- Fixed foot of a floor-mounted welding robot. It carries the turning part above and takes in all cables. 3,000 a year.
- Datum: the vertical turning axis and the foot's underside.
- Below: two steel bars on the floor, 50 wide and 30 high, which run crosswise 130 before and behind the axis. They take four M16 bolts on a 260 mm square; two 8 mm pins, 130 forward and 92 to each side.
- Gear unit: its fixed face lies 126 up, with a 150 spigot and eight M10 threads on a 118 circle.
- A 60 mm cable tube enters the centre from below; its flange takes four M4 on 76.
- The turning part's underside is 176 up. A stop dog hangs from it on a 122.5 radius, down to 132, and is 26 wide over its pads. It must be stopped 171° each way from the front.
- Rear: a 194 × 122 socket plate, and a 120 × 58 cable frame with an 86 × 36 opening.
- Peak loads: 2,600 N m tilting, 820 N m twisting. The tilting is the shoulder drive's 1,500 N m and its push on the shoulder, 0.45 m up. With the arm upright and its mass taken at the elbow, 0.614 m higher, that makes 1,500 + 1,500 / 0.614 × 0.45 = 2,600 N m.
- Sockets IP54; water elsewhere must drain.

Stiffness and low cost matter here and mass hardly does, so I choose sand-cast ductile iron, milled where it mates. Tilting pulls each of two bolts with 2,600 / (2 × 0.26) = 5 kN, which the foot, 18 mm thick under the bolt heads, bears easily.

A drum about 295 mm across, with walls of 8 to 10 mm, rises to 174 mm and leaves 2 mm under the turning part. Inside it, a 16 mm deck carries the gear unit. M10 × 30 screws from below reach 14 mm into its threads.

A trough round the gear unit gives the dog room. One wedge on its rear wall serves both directions, and its sides lean so that they lie flat on the pads.

The sockets get a box at the rear. A wall with a window parts it from the cable well, so only the box needs sealing. Trough and well drain outside through 7 mm holes and a groove in the foot. The outer walls are drafted 1.1° to 1.5° for the pattern.

The part in CadQuery (millimetres):

```python
"""Base."""

import math
import cadquery as cq

FRONT, REAR, LEFT, UP, DOWN = (1, 0, 0), (-1, 0, 0), (0, 1, 0), (0, 0, 1), (0, 0, -1)
PITCH = {3: 0.5, 4: 0.7, 5: 0.8, 6: 1, 8: 1.25, 10: 1.5, 16: 2}
TAP_DRILL = {3: 2.5, 4: 3.3, 5: 4.2, 6: 5, 8: 6.8, 10: 8.5, 16: 14}
CLEAR = {3: 3.4, 4: 4.5, 5: 5.5, 6: 6.6, 8: 9, 10: 11}
LEAD_IN = 0.5
EDGE_BREAK = 0.4

TRAVEL = {"S": (-170, 170)}
S_CARRIER, S_CARRIER_SCREWS = 150, (8, 118, 10)  # screws: count, circle, size
GROOVE = (1.55, 2.8)
S_FACE_RING = 84
OVERTRAVEL = 1  # the buffers meet so many degrees past the controller's limits
DOG_R = 122.5
DOG_BLADE = (14, 40)
DOG_PAD = (17, 26, 6)
FOOT, FOOT_HIGH, ANCHOR_SQUARE, FOOT_DOWEL = 300, 20, 260, 92
DRUM_R, BASE_TOP, BASE_WALL = 148, 174, 9
WELL_FLOOR, DECK_UNDER, S_CARRIER_Z, TROUGH_Z, STOP_LUG_TOP = 25, 110, 126, 127, 160
FOOT_CORNER, DATUM_AT = 18, (FOOT / 2 - 2, 0, FOOT_HIGH / 2)
PANEL_X, PANEL_Z, PANEL_HALF = -245, 71, 102
FOOT_SIDE = [(FOOT / 2, FOOT / 2, FOOT_CORNER), (-FOOT / 2, FOOT / 2, FOOT_CORNER), (-FOOT / 2, PANEL_HALF, 2), (PANEL_X, PANEL_HALF, 1)]
PANEL_SIDE = [(PANEL_HALF - 0.3, 0, 1), (PANEL_HALF - 3.4, -139.2, 5)]  # the panel face from the rear
CABLE_TUBE_D = 60
CABLE_TUBE_SCREWS, FLOOR_COVER_SCREWS, FLOOR_COVER_Z = (4, 76, 4), (4, 216, 5), 7
DRAIN_Y, DRAIN_Z = 36.5, 117  # old grease leaves from under the S reducer
ENTRY_AT = (-112, 0, 46)
ENTRY_WINDOW = (86, 36)
ENTRY_SCREWS = [(y, z) for y in (-51.5, 51.5) for z in (-16, 16)]
PANEL_SCREWS = [(y, z) for y in (-88, 88) for z in (-44, 0, 44)]


def facing(at, out):
    return cq.Workplane(cq.Plane(at, LEFT if out[0] else FRONT, out))


def tapped(d, thread):
    """Sizes of a tapped hole for cboreHole: the thread is a counterbore on its tap drill."""
    return TAP_DRILL[d], d, thread, thread + 3 * PITCH[d]


def outline(corners):
    """A closed wire of straight edges; a third number rounds that corner."""
    face = cq.Face.makeFromWires(cq.Wire.makePolygon([cq.Vector(c[0], c[1], 0) for c in corners], close=True))
    for x, y, radius in (c for c in corners if len(c) == 3):
        nearest = min(face.Vertices(), key=lambda v: (v.Center() - cq.Vector(x, y, 0)).Length)
        face = face.fillet2D(radius, [nearest])
    return face.outerWire()


def turned(profile):
    """Revolves (r, z) corners about the Z axis."""
    solid = cq.Workplane("XY").newObject([outline(profile)]).toPending().revolve(360, (0, 0, 0), (0, 1, 0))
    return solid.rotate((0, 0, 0), (1, 0, 0), 90)


def drafted(sketch, z, height, draft):
    """A boss that narrows as it rises from z."""
    return cq.Workplane("XY", origin=(0, 0, z)).placeSketch(sketch).extrude(height, taper=draft)


def pocket(x0, x1, half, z0, z1, radius):
    """A block along X with rounded corners."""
    block = cq.Workplane("YZ", origin=(x0, 0, (z0 + z1) / 2)).rect(2 * half, z1 - z0).extrude(x1 - x0)
    return block.edges("|X").fillet(radius)


def rim_chip(at, out, corners, tip=1.5):
    """The 45 degree chamfer off the rim of a face. tip: how deep the chamfer mill's point runs."""
    rim = outline(corners).offset2D(tip - EDGE_BREAK)
    stock = cq.Workplane("XY").newObject(rim).toPending().extrude(-tip)
    kept = cq.Workplane("XY").newObject(rim).toPending().extrude(-2 * tip).faces(">Z").edges().chamfer(tip)
    return stock.cut(kept).val().moved(cq.Location(facing(at, out).plane))


def stop_lug_outline():
    """A wedge on the trough's rear wall, whose sides lie flat on the dog's pads."""
    lean, reach = math.radians(180 - TRAVEL["S"][1] - OVERTRAVEL), DOG_BLADE[0] / 2 + DOG_PAD[2]
    (x0, y0), (x1, y1) = ((-r, r * math.tan(lean) - reach / math.cos(lean)) for r in (DOG_R - 9, DRUM_R - BASE_WALL))
    return cq.Sketch().polygon([(x0, -y0), (x0, y0), (x1, y1), (x1, -y1), (x0, -y0)]).vertices(">X").fillet(2)


# foot, connector box and drum
deck = S_CARRIER_Z + 7
foot = drafted(cq.Sketch().rect(FOOT, FOOT).vertices().fillet(FOOT_CORNER), -3, FOOT_HIGH + 3, 1.5)
foot = foot.faces(">Z").edges().fillet(1.5)

box_x0, box_x1 = PANEL_X - 6, -80
box_outline = (
    cq.Sketch()
    .push([((box_x0 + box_x1) / 2, 0)])
    .rect(box_x1 - box_x0, 2 * PANEL_HALF)
    .reset()
    .vertices()
    .fillet(8)
)
connector_box = drafted(box_outline, -3, 143, 1.2).faces(">Z").edges().fillet(6)

drum = turned([(0, 5), (DRUM_R - 0.5, 5), (DRUM_R - 3.8, BASE_TOP + 3), (0, BASE_TOP + 3)])
trough = turned([(0, deck), (84, deck), (86, TROUGH_Z), (135, TROUGH_Z, 3), (136.5, BASE_TOP + 3), (0, BASE_TOP + 3)])
stop_lug = drafted(stop_lug_outline(), TROUGH_Z - 1, STOP_LUG_TOP - TROUGH_Z + 1, 1.1)
skin = foot.union(connector_box).union(drum).cut(trough).union(stop_lug)

# The cable well and the connector box, joined by the window in their wall.
inner, (wall, _, z), (wide, high) = DRUM_R - BASE_WALL, ENTRY_AT, ENTRY_WINDOW
room = (
    turned([(0, -33), (99, -33), (100, -3), (99, WELL_FLOOR), (inner, WELL_FLOOR, 6), (inner - 2, DECK_UNDER - 2, 8), (0, DECK_UNDER - 2)])
    .cut(cq.Workplane("YZ", origin=(-DRUM_R, 0, 0)).rect(2 * DRUM_R, 2 * DECK_UNDER).extrude(DRUM_R + wall + BASE_WALL))
    .union(pocket(wall - 5, wall + 20, wide / 2, z - high / 2, z + high / 2, 6))
    .union(pocket(-160, wall, 90, 14, DECK_UNDER - 2, 10))
    .union(pocket(PANEL_X + 18, -152, 90, 14, 130, 10))
    .union(pocket(PANEL_X - 20, PANEL_X + 20, 78, 22, 124, 10))
)
base = skin.cut(room)

# milled faces
base = (
    base.cut(facing((-50, 0, 0), DOWN).rect(410, 310).extrude(6))
    .cut(facing((0, 0, BASE_TOP), UP).rect(300, 300).extrude(6))
    .cut(facing(DATUM_AT, FRONT).rect(296, 24).extrude(8))
    .cut(facing((PANEL_X, 0, PANEL_Z), REAR).rect(210, 150).extrude(6))
)

# broken edges
rim_r = DRUM_R - 7.5 / 2
datum_corners = [(x * FOOT / 2, y * FOOT_HIGH / 2, 1) for x, y in ((-1, -1), (1, -1), (1, 1), (-1, 1))]
base = (
    base.cut(rim_chip((0, 0, 0), DOWN, FOOT_SIDE + [(x, -y, r) for x, y, r in FOOT_SIDE[::-1]]))
    .cut(turned([(rim_r - EDGE_BREAK, BASE_TOP), (rim_r + 1.5 - EDGE_BREAK, BASE_TOP - 1.5), (rim_r + 1.5 - EDGE_BREAK, BASE_TOP)]))
    .cut(rim_chip(DATUM_AT, FRONT, datum_corners, tip=0.7))
    .cut(rim_chip((PANEL_X, 0, 0), REAR, [(-y, z, r) for y, z, r in PANEL_SIDE] + PANEL_SIDE[::-1]))
)

# tube bore, cover seat and carrier seat
tube_r, groove_r = CABLE_TUBE_D / 2, CABLE_TUBE_D / 2 + GROOVE[0]
tube_bore = turned([
    (0, DECK_UNDER - 4),
    (70, DECK_UNDER - 4),
    (70, DECK_UNDER),
    (groove_r + LEAD_IN, DECK_UNDER),
    (groove_r, DECK_UNDER + LEAD_IN),
    (groove_r, DECK_UNDER + GROOVE[1]),
    (tube_r, DECK_UNDER + GROOVE[1]),
    (tube_r, DECK_UNDER + 24),
    (0, DECK_UNDER + 24),
])
cover_r = (FLOOR_COVER_SCREWS[1] + 18) / 2
cover_seat = turned([(0, 0), (cover_r + LEAD_IN, 0), (cover_r, LEAD_IN), (cover_r, FLOOR_COVER_Z), (0, FLOOR_COVER_Z)])
carrier_seat = turned([
    (0, S_CARRIER_Z - GROOVE[0]),
    (S_FACE_RING / 2, S_CARRIER_Z - GROOVE[0]),
    (S_FACE_RING / 2, S_CARRIER_Z - LEAD_IN),
    (S_FACE_RING / 2 + LEAD_IN, S_CARRIER_Z),
    (S_CARRIER / 2, S_CARRIER_Z),
    (S_CARRIER / 2, S_CARRIER_Z + 4 - LEAD_IN),
    (S_CARRIER / 2 + LEAD_IN, S_CARRIER_Z + 4),
    (90, S_CARRIER_Z + 4),
    (90, S_CARRIER_Z + 8),
    (0, S_CARRIER_Z + 8),
])
base = base.cut(tube_bore).cut(cover_seat).cut(carrier_seat)

# drain groove and zero mark
base = base.cut(facing((0, 112 + 42 / 2, 0), DOWN).slot2D(42 + 5, 5, 90).extrude(-3))
base = base.cut(facing((DRUM_R - 7 + 8 / 2, 0, BASE_TOP), UP).slot2D(8 + 5, 5).extrude(-5))

# weep holes and grease drain, with pointed ends
weep_hole = (
    cq.Workplane("XY", origin=(-30, 0, TROUGH_Z + 3))
    .polyline([(0, DRUM_R - 22 - 0.3 * 7), (3.5, DRUM_R - 22), (3.5, DRUM_R - 4), (0, DRUM_R - 4)])
    .close()
    .revolve(360, (0, 0, 0), (0, 1, 0))
)
drain_r = TAP_DRILL[10] / 2
grease_drain = (
    cq.Workplane("XY", origin=(0, 0, DRAIN_Z))
    .polyline([
        (0, DRAIN_Y - 1 - 0.3 * TAP_DRILL[10]),
        (drain_r, DRAIN_Y - 1),
        (drain_r, DRUM_R - 16),
        (5, DRUM_R - 16),
        (5, DRUM_R - 2),
        (0, DRUM_R - 2),
    ])
    .close()
    .revolve(360, (0, 0, 0), (0, 1, 0))
)
base = base.cut(weep_hole).cut(weep_hole.mirror("XZ")).cut(grease_drain)

# holes from below
count, circle, screw = S_CARRIER_SCREWS
base = (
    base.copyWorkplane(facing((0, 0, DECK_UNDER), DOWN))
    .polarArray(circle / 2, 22.5, 360, count)
    .hole(CLEAR[screw], 18)
    .copyWorkplane(facing((0, 0, DECK_UNDER), DOWN))
    .polarArray(CABLE_TUBE_SCREWS[1] / 2, 45, 360, CABLE_TUBE_SCREWS[0])
    .cboreHole(*tapped(CABLE_TUBE_SCREWS[2], 8))
    .copyWorkplane(facing((0, 0, FLOOR_COVER_Z), DOWN))
    .polarArray(FLOOR_COVER_SCREWS[1] / 2, 45, 360, FLOOR_COVER_SCREWS[0])
    .cboreHole(*tapped(FLOOR_COVER_SCREWS[2], 11))
    .copyWorkplane(facing((0, 0, 0), DOWN))
    .pushPoints([(x, k * y) for x, y in ((ANCHOR_SQUARE / 2, FOOT_DOWEL), (-FOOT_DOWEL, ANCHOR_SQUARE / 2)) for k in (-1, 1)])
    .hole(8, FOOT_HIGH)
)

# holes from above: grease way, carrier dowel, earth bolt and anchors
base = (
    base.copyWorkplane(facing((0, 0, S_CARRIER_Z), UP))
    .pushPoints([(0, DRAIN_Y)])
    .hole(5, S_CARRIER_Z - DRAIN_Z)
    .copyWorkplane(facing((0, 0, S_CARRIER_Z), UP))
    .polarArray((circle + 8) / 2, 22.5 + 180 / count, 360, 1)
    .hole(screw - 2, 11)
    .copyWorkplane(facing((0, 0, 140), UP))
    .pushPoints([(PANEL_X + 10, 84)])
    .cboreHole(TAP_DRILL[8], 8, 15, 19)
    .copyWorkplane(facing((0, 0, 140), UP))
    .pushPoints([(PANEL_X + 10, 84)])
    .hole(18, 1.5)
    .copyWorkplane(facing((0, 0, FOOT_HIGH), UP))
    .rarray(ANCHOR_SQUARE, ANCHOR_SQUARE, 2, 2)
    .cboreHole(18, 32, 2, FOOT_HIGH + 1)
)

# holes from the rear: panel and entry screws
base = (
    base.copyWorkplane(facing((PANEL_X, 0, PANEL_Z), REAR))
    .pushPoints(PANEL_SCREWS)
    .cboreHole(*tapped(5, 11))
    .copyWorkplane(facing(ENTRY_AT, REAR))
    .pushPoints(ENTRY_SCREWS)
    .cboreHole(*tapped(5, BASE_WALL + 2))
)

result = base
```
